We need the middle body of a servo motor. It holds the wound stator, joins the two end brackets and takes up about 45 W of heat, which it sheds to still air together with them; their skin adds about 0.04 m². Datum: its front face, z = 0; the rear bracket seats at z = 94.

- Front bracket: spigot 77.45 x 7, M5 x 16 screws at (±28.5, ±44) reaching 11 deep, 3 mm dowel at (44, -28.5).
- Rear bracket: spigot 81.45 x 7, M5 screws at (±44, ±28.5) reaching 9 deep, dowel at (28.5, -44).
- Stator stack: 79.9 across, z = 31 to 67, glued, inserted from the rear. A radial 3 mm dowel at the top, z = 60, must reach to 39 from the axis.
- Nameplate on top, centred at z = 42.5, with four 2 mm pins at ±20 across and ±29 along.

M8 cap screws with 13 mm heads pass along the corners at (±40.7, ±40.7). Width at most 100. Reaction torque peaks at 4 N m. The motor is sealed to IP67, with a 1.5 mm O-ring on each spigot, in a groove 2 to 4 from the joint face. 3000 a year.

Everything outside is the same along the length, so a 6063-T6 extrusion, sawn and bored, suits it, and the alloy carries heat well.

The corner screws decide the section: a cross 98 wide with arms 66 wide. The channel sides lie 7.7 from each M8 axis, which clears the 6.5 radius of the head. The arms give the M5 screws their metal, with 2 mm left beside the threads. Threads are 13.5 deep at both ends.

The bores grow toward the rear, 77.5, 80 and 81.5, so one chucking cuts all three in line. The step at z = 31 stops the stack. The wall round the stator is 9 mm on the flats, thick enough to spread heat to the brackets. They are needed for it: at 12 W/m²K and 50 K above the air, the body's own skin of 0.38 x 0.094 = 0.036 m² sheds about 22 W, and theirs about 24 W. Alone, the body would have to run 104 K above the air.

Lead-in chamfers at both ends protect the brackets' O-rings. The stator's dowel hole goes through the top wall, so the dowel is pressed in with sealant. The nameplate covers it, and the plate's own pins sit in blind holes.

CAD program (OpenSCAD, mm):

```openscad
// Stator housing. z = 0 is its front face; the ..._AT values count from the motor's mounting face, 12 in front of it.

$fn = 96;
eps = 0.01;

FLANGE_T = 12;
LEAD = 0.5;  // lead-in chamfer
// half width, half width of an arm, x + y on the floor of a corner channel
HALF = 49;
ARM = 33;
DIAGONAL = 70;
EDGE_R = 1.5;
CHANNEL_R = 4;
SCREW_NEAR = 28.5;
SCREW_FAR = 44;
QUADRANTS = [[1, 1], [-1, 1], [-1, -1], [1, -1]];
UPRIGHT = [for (q = QUADRANTS) [q[0] * SCREW_NEAR, q[1] * SCREW_FAR]];  // front bracket's screws
LYING = [for (q = QUADRANTS) [q[0] * SCREW_FAR, q[1] * SCREW_NEAR]];  // rear bracket's screws
M5_PITCH = 0.8;
M5_THREAD = 13.5;
M5_DRILL = 16.5;
DRILL_POINT = 140;
HOUSING_AT = FLANGE_T;
HOUSING_L = 94;
FRONT_BORE = 77.5;
STATOR_BORE = 80;
REAR_BORE = 81.5;
SPIGOT_L = 7;
DOWEL_D = 3;
DOWEL_L = 8;
FRONT_DOWEL = LYING[3];
REAR_DOWEL = UPRIGHT[3];
// under the nameplate, pressed in flush with sealant; its tip keys the stator
STATOR_DOWEL_AT = 72;
STATOR_DOWEL_L = 10;
STACK_AT = 43;
PLATE_AT = 54.5;
RIVET_X = 20;
RIVET_Z = 29;
RIVET_D = 2;
RIVET_DRILL = 5.5;
RIVETS = [for (i = [-1, 1], j = [-1, 1]) [i * RIVET_X, j * RIVET_Z]];

// The cross-shaped section of the housing.
module cross_section() {
    foot = DIAGONAL - ARM;
    offset(r = EDGE_R) offset(delta = -EDGE_R)
        offset(r = -CHANNEL_R) offset(delta = CHANNEL_R)
            union() {
                square([2 * HALF, 2 * ARM], center = true);
                square([2 * ARM, 2 * HALF], center = true);
                hull() {
                    square([2 * foot, 2 * ARM], center = true);
                    square([2 * ARM, 2 * foot], center = true);
                }
            }
}

function point_of(d) = d / 2 / tan(DRILL_POINT / 2);

// A blind hole from z = 0 toward -z.
module drilled(d, depth) {
    rotate_extrude()
        polygon([[0, eps], [0, -depth - point_of(d)], [d / 2, -depth], [d / 2, eps]]);
}

// A blind tapped hole from z = 0 toward -z.
module tapped(d, pitch, thread, depth) {
    core = d - pitch;
    rotate_extrude()
        polygon([
            [0, eps], [0, -depth - point_of(core)], [core / 2, -depth],
            [core / 2, -thread], [d / 2, -thread], [d / 2, eps]
        ]);
}

// Three bores that fall from the rear, so that one chucking cuts them: rear spigot, stator, front spigot.
module housing_bore() {
    step = HOUSING_L - SPIGOT_L - LEAD;
    stop = STACK_AT - HOUSING_AT;
    rotate_extrude($fn = 288)
        polygon([
            [0, HOUSING_L + eps],
            [REAR_BORE / 2 + LEAD, HOUSING_L + eps],
            [REAR_BORE / 2 + LEAD, HOUSING_L],
            [REAR_BORE / 2, HOUSING_L - 2 * LEAD],
            [REAR_BORE / 2, step],
            [STATOR_BORE / 2, step - 3 * LEAD],
            [STATOR_BORE / 2, stop],
            [FRONT_BORE / 2, stop],
            [FRONT_BORE / 2, 2 * LEAD],
            [FRONT_BORE / 2 + LEAD, 0],
            [FRONT_BORE / 2 + LEAD, -eps],
            [0, -eps]
        ]);
}

difference() {
    linear_extrude(HOUSING_L) cross_section();
    housing_bore();

    for (p = UPRIGHT)
        translate([p[0], p[1], 0]) rotate([180, 0, 0]) tapped(5, M5_PITCH, M5_THREAD, M5_DRILL);
    for (p = LYING)
        translate([p[0], p[1], HOUSING_L]) tapped(5, M5_PITCH, M5_THREAD, M5_DRILL);

    for (p = RIVETS)
        translate([p[0], HALF, PLATE_AT - HOUSING_AT + p[1]]) rotate([-90, 0, 0]) drilled(RIVET_D, RIVET_DRILL);

    translate([FRONT_DOWEL[0], FRONT_DOWEL[1], 0]) rotate([180, 0, 0]) drilled(DOWEL_D, DOWEL_L / 2);
    translate([REAR_DOWEL[0], REAR_DOWEL[1], HOUSING_L]) drilled(DOWEL_D, DOWEL_L / 2);

    translate([0, HALF + eps, STATOR_DOWEL_AT - HOUSING_AT]) rotate([90, 0, 0])
        cylinder(d = DOWEL_D, h = STATOR_DOWEL_L + eps);
}
```
